- This arm carries one rotor pod of a toy hexacopter and leads the motor's wires to the hub.
- Radii are taken from the craft's centre. The hub's seat begins at 23.5 mm, and supports the arm at 24.7, 41.9 and 59.5 mm. The pod's seat runs from 114 to 124.3 mm. The rotor's axis is at 143 mm.
- Both seats are square, closing to 5.42 mm high as their halves are screwed together. They are 5.46 mm wide at top and bottom and 5.75 mm at the seam halfway up.
- Against pulling out, a peg 1.3 mm high and 3.1 mm across at its root stands up from below at radius 28, and another hangs from above at radius 120.
- A plug of 4.2 × 2.8 mm on the motor's leads must pass through.
- Load: 10 N at the rotor, in any direction across the arm, with no lasting bend.
- Every gram costs flight time.
- 100,000 a year.

A hollow section is given by the plug, and a square one by the seats, so this is a length of drawn square tube.

At 5.5 mm outside it is slightly too big for both seats at top and bottom, and the halves clamp it there as they close. A 0.4 mm wall leaves 4.7 mm inside, 0.25 mm a side around the plug.

The knock bends it most at the support at radius 41.9 if the hub's outer lip gives way: 10 × 101 = 1,010 N mm. Over 12.4 mm³ that is 81 MPa for a knock square to a wall. Across the corners the section modulus is only 9.3 mm³, which gives 109 MPa, about two thirds of the 170 MPa at which 6063-T6 yields. The tube weighs about 2.1 g.

It is sawn to 100 mm, which leaves 0.8 mm of room between the seats' ends. A 3.2 mm hole lies 4 mm from each end, one in the lower wall and one in the upper, to suit the pegs. With the holes in opposite walls, either end may go first if the tube is turned over. No mould is needed.

The part in build123d (millimetres):

```python
"""Side arm, along x from its inner end, which lies at radius 24 in the craft; z points up."""

from build123d import *

ARM = 5.5
ARM_WALL = 0.4
ARM_R = 0.5
SIDE_ARM_L = 100
PEG_HOLE = 3.2
PEG_INSET = 4
BASE = (Align.CENTER, Align.CENTER, Align.MIN)


def bore(d, start, end, mode=Mode.SUBTRACT):
    """A seat or short hole along z, without draft."""
    with Locations((0, 0, min(start, end))):
        Cylinder(d / 2, abs(end - start), align=BASE, mode=mode)


length = SIDE_ARM_L

with BuildPart() as arm:
    with BuildSketch(Plane.YZ):
        RectangleRounded(ARM, ARM, ARM_R)
        RectangleRounded(ARM - 2 * ARM_WALL, ARM - 2 * ARM_WALL, ARM_R - ARM_WALL, mode=Mode.SUBTRACT)
    extrude(amount=length)
    with Locations((PEG_INSET, 0)):
        bore(PEG_HOLE, -ARM, 0)
    with Locations((length - PEG_INSET, 0)):
        bore(PEG_HOLE, 0, ARM)

result = arm.part
```
